Users must be able to free hair from the robot's brush roller, so its lower cover has to come off by hand. Use the roller's axis as datum, 20 mm above the floor, with x along it.

The roller is 40 mm across, from x −89 to 58. The deck above ends at axis height: a half tunnel of 21.5 mm radius, from x −93.5 to 65. The cover also holds the lower half of an 11 × 5 mm bearing at x −97.9 to −92.9, and clears a 23 mm gear housing at the other end.

The deck offers four ledges, 8 mm above the axis with outer faces 24.3 mm from it: at x −60 and −6 in front, at x ±42 behind. A rubber lip 140 mm long, centred at x −14, needs a vertical face 22.6 mm behind the axis. A dock seal meets the underside 6 mm above the floor, at up to 20 kPa suction. 60,000 a year.

This is the lower half of a tunnel with its bottom cut off. Continuing the 21.5 mm radius down to 6 mm above the floor leaves a mouth 2√(21.5² − 14²) = 33 mm wide, and the cut edge is the flat sole for the seal.

It is moulded in ABS, with a curved wall of 3 mm. The mouth leaves each side an open strip, 14.8 mm deep and 156 mm long between the end walls, and suction twists it about its upper edge with 0.020 × 14.8² / 2 = 2.2 N mm per millimetre. In a 2 mm wall the stress would be only 3 × 2.2 × 78 / (15 × 2²) = 8.6 MPa. But with a shear modulus of 850 MPa and a torsion constant of 15 × 2³ / 3 = 40 mm⁴, the middle of the sole would move in by 14.8 × 2.2 × 156² / (8 × 850 × 40) = 2.9 mm.

That is too much: the roller has only 1.5 mm of room, and a 2.5 mm wide sole would slip off its seal. At 3 mm the sole moves 2.9 × (2 / 3)³ = 0.9 mm and, being 3.8 mm wide, stays on the seal.

The extra millimetre is on the outside, so the roller keeps its room. With its outside at 24.5 mm radius, the wall would bulge past the lip's face from 20 − √(24.5² − 22.6²) = 10.5 mm above the floor, and the lip reaches up to 11.3 mm. Behind the lip it is therefore cut flush with that face up to 12 mm above the floor, which leaves it at least 2.5 mm thick.

Four 8 mm wide barbs reach over the deck's ledges by about 0.5 mm. Each has a ramp both ways, so the cover pushes on and pulls off without a tool. To pass the ledge's 24.3 mm face a barb bends 0.6 mm, which strains its 1.3 mm root by at most 1.5 × 1.3 × 0.6 / 8.6² = 1.6 %, and by less as its foot and the wall give too. ABS stands that for occasional cleaning. Short slides free the barbs in the mould.

A half seat of 11.04 mm closes round the bearing. An 8 mm high rib along the rear edge carries the lip.

The part in CadQuery (millimetres):

```python
"""Roller guard. The floor is z = 0, the roller's axis lies at y = -5, z = 20, and the front is toward -y."""

import math
import cadquery as cq

WALL = 2.0
DRAFT, RIB_DRAFT = 1.0, 0.6
BEARING_D = 19
ROLLER_Y = -5
ROLLER_R = 20
TUNNEL_R = 21.5
TUNNEL_WALL = 3.0  # at 2 mm, the station's suction would twist the sole onto the roller
DECK_X0 = -93.5
DECK_X1 = 65
SOLE = 6
LIP_L = 140
LIP_AT = (-14, 17.6, 5.8)
CATCHES = ((-60, -1), (-6, -1), (-42, 1), (42, 1))
CATCH_Z = 28


def disc(d, x0, x1):
    """A cylinder on the roller's axis."""
    return cq.Workplane("YZ", origin=(x0, ROLLER_Y, ROLLER_R)).circle(d / 2).extrude(x1 - x0)


def drafted(x0, x1, z0, z1, draft=DRAFT):
    """A block right across the part, drawn from z0 to z1, its ends leaning in by the draft."""
    lean = abs(z1 - z0) * math.tan(math.radians(draft))
    return (
        cq.Workplane("XZ")
        .polyline([(x0, z0), (x1, z0), (x1 - lean, z1), (x0 + lean, z1)])
        .close()
        .extrude(50, both=True)
    )


IDLE_BEARING_X = DECK_X0 - 4.4


def tunnel(z1, x1):
    """The half of the roller's tunnel between its axis and the height z1, with the seat of the 685 bearing."""
    half = disc(2 * TUNNEL_R + 2 * TUNNEL_WALL, DECK_X0 - 1, DECK_X1).intersect(drafted(DECK_X0, x1, ROLLER_R, z1))
    seat = disc(14.6, DECK_X0 - 8, DECK_X0 + 1).intersect(drafted(DECK_X0 - 6.2, 0, ROLLER_R, z1))
    return half.union(seat)


def catch(x, side):
    """A barb with a ramp each way: the guard pulls off by hand."""
    y = TUNNEL_R + WALL + 0.95
    section = [(ROLLER_Y + side * (y + dy), z) for dy, z in ((0, ROLLER_R), (1.3, ROLLER_R), (1.15, CATCH_Z + 3.4), (0.3, CATCH_Z + 3.4), (-0.75, CATCH_Z + 1), (-0.75, CATCH_Z + 0.6), (0, CATCH_Z - 0.15))]
    return (
        cq.Workplane("YZ", origin=(x, 0, 0))
        .polyline(section)
        .close()
        .extrude(5, both=True)
        .intersect(drafted(x - 4, x + 4, ROLLER_R, CATCH_Z + 4))
    )


guard = tunnel(SOLE, DECK_X1 - 0.1)

# room for the lip
guard = guard.cut(
    cq.Workplane("XY", origin=(LIP_AT[0], LIP_AT[1], SOLE - 1)).box(LIP_L + 2, 5, 7, centered=(True, False, False))
)

guard = guard.union(
    cq.Workplane("XY", origin=(0, 0, ROLLER_R))
    .pushPoints([(x, ROLLER_Y + s * (TUNNEL_R + 1.9)) for x, s in CATCHES])
    .rect(9, 5)
    .extrude(-WALL)
)

# carries the lip
guard = guard.union(
    cq.Workplane("YX", origin=(LIP_AT[0], LIP_AT[1] - 0.75, SOLE + 8))
    .rect(1.5, LIP_L)
    .extrude(8, taper=RIB_DRAFT)
)

# the roller's room, the bearing's seat and the openings at both ends
guard = (
    guard
    .cut(disc(2 * TUNNEL_R, DECK_X0, DECK_X1).intersect(drafted(DECK_X0 + 2.2, DECK_X1 - 2, ROLLER_R, SOLE)))
    .cut(
        disc(11.04, DECK_X0 - 6, DECK_X0 + 2)
        .intersect(drafted(IDLE_BEARING_X - 0.1, IDLE_BEARING_X + 5.1, ROLLER_R, SOLE, RIB_DRAFT))
    )
    .cut(disc(8.6, DECK_X0, DECK_X0 + 3))
    .cut(disc(BEARING_D + 4.4, DECK_X1 - 3, DECK_X1))
)

for x, side in CATCHES:
    guard = guard.union(catch(x, side))

result = guard
```
